Four lead battery blocks, 29 kg each, stand in a row in a steel box. Design what keeps them from hopping when the vehicle drops off a kerb; allow for a net lift of 0.2 g, or 228 N in all.

Datum: the blocks' tops and the box's centre line. Two upright walls, 686 mm apart, close the row. Each has a vertical slot, 12 × 7 mm, 65 mm to one side of the centre line and 23 mm above the tops. Terminals 20 mm across and 20 mm high stand 125 mm from the centre line. The lid's underside is 39 mm up. The lid is 1.9 mm sheet steel, held by four M4 screws. The blocks are 307 mm wide and stand centred in the box. The walls' outer sides can be reached with a key before the lid goes on.

Acid mist is possible. 150 a year.

One strip over all four blocks holds them down on its own side; the other side needs packing under the lid, as the sums below show. I cut it by laser from 4.76 mm S235, 40 mm wide, and fold both ends up against the walls: two bends and no welding. The ends rise 36 mm, which stays under the lid. The strip's edge keeps 30 mm from the nearest terminals, and it is coated against acid.

Each end has an M6 tapped hole, 23 mm up. Screws come through the walls' slots from outside, so no nut has to be held among live terminals. The slots let the strip be pushed down onto the blocks before it is tightened.

With free ends, 228 N spread over 684 mm give 19.5 Nm, or 129 MPa. The strip would then bow by about 13 mm. It limits the hop and doesn't clamp hard. If the blocks rose level, the terminals would stay 6 mm below the lid.

They won't rise level, because the strip lies 65 mm off their middle. A block tips about its lower edge on the strip's side, which is 88.5 mm across from the strip and 278.5 mm from the far terminals. Those close their 19 mm and short on the steel lid when the strip has given only 6 mm. So each block also gets a hard plastic packing, 30 × 30 mm and 36 mm high, glued to its top 80 mm to the other side of the centre line and clear of the cables. The strip then takes 228 × 80/145 = 126 N and bows by 7 mm; the lid takes the other 102 N. The packing meets the lid after 3 mm, and no terminal rises by more than 9 of its 19 mm.

The strip is 684 mm long outside. At 686 mm it would have no play between the walls, and wouldn't go in once it is coated. Slotted shims at the screws, about 1 mm at each end, fill the gaps, so that tightening doesn't bow the strip upward. The model below is the strip alone; packing and shims are pieces of their own.

CAD program (CadQuery, mm):

```python
"""Cell strap.

x = 0 is the strip's own middle, 65 mm to one side of the box's centre line. The blocks' tops lie at z = 294.05,
and the walls' inner faces at y = -290.47 and y = 395.53."""

import cadquery as cq

T5 = 4.76
T10 = 9.53
FLOOR_Z = 64
FRAME_BEND = 7
PACK_Z = FLOOR_Z + T5 + T10
PACK_TOP = 333
PACK_FLOOR = PACK_Z + T5
PARTITION_Y = -300
CELL = (307, 168, 211)  # 12 V 100 Ah block of BCI group 27
CELLS_Y = [PARTITION_Y + T10 + CELL[1] * (k + 0.5) for k in range(4)]
END_GAP = 14
PACK_REAR = CELLS_Y[-1] + CELL[1] / 2 + END_GAP + T5
CELL_TOP = PACK_FLOOR + CELL[2]
STRAP_W = 40
STRAP_PLAY = 1  # at each end; a slotted shim at the screw fills it
STRAP_SCREW_Z = CELL_TOP + 23

front, rear, top = PARTITION_Y + T10 + STRAP_PLAY, PACK_REAR - T5 - STRAP_PLAY, PACK_TOP - 3
outer_bend = FRAME_BEND + T5

strap = (
    cq.Workplane("YZ")
    .moveTo(front, top)
    .lineTo(front, CELL_TOP + outer_bend)
    .tangentArcPoint((outer_bend, -outer_bend))
    .lineTo(rear - outer_bend, CELL_TOP)
    .tangentArcPoint((outer_bend, outer_bend))
    .lineTo(rear, top)
    .lineTo(rear - T5, top)
    .lineTo(rear - T5, CELL_TOP + outer_bend)
    .tangentArcPoint((-FRAME_BEND, -FRAME_BEND))
    .lineTo(front + outer_bend, CELL_TOP + T5)
    .tangentArcPoint((-FRAME_BEND, FRAME_BEND))
    .lineTo(front + T5, top)
    .close()
    .extrude(STRAP_W / 2, both=True)
)

screw_holes = cq.Workplane("XZ").center(0, STRAP_SCREW_Z).circle(6 / 2).extrude(1000, both=True)

result = strap.cut(screw_holes)
```
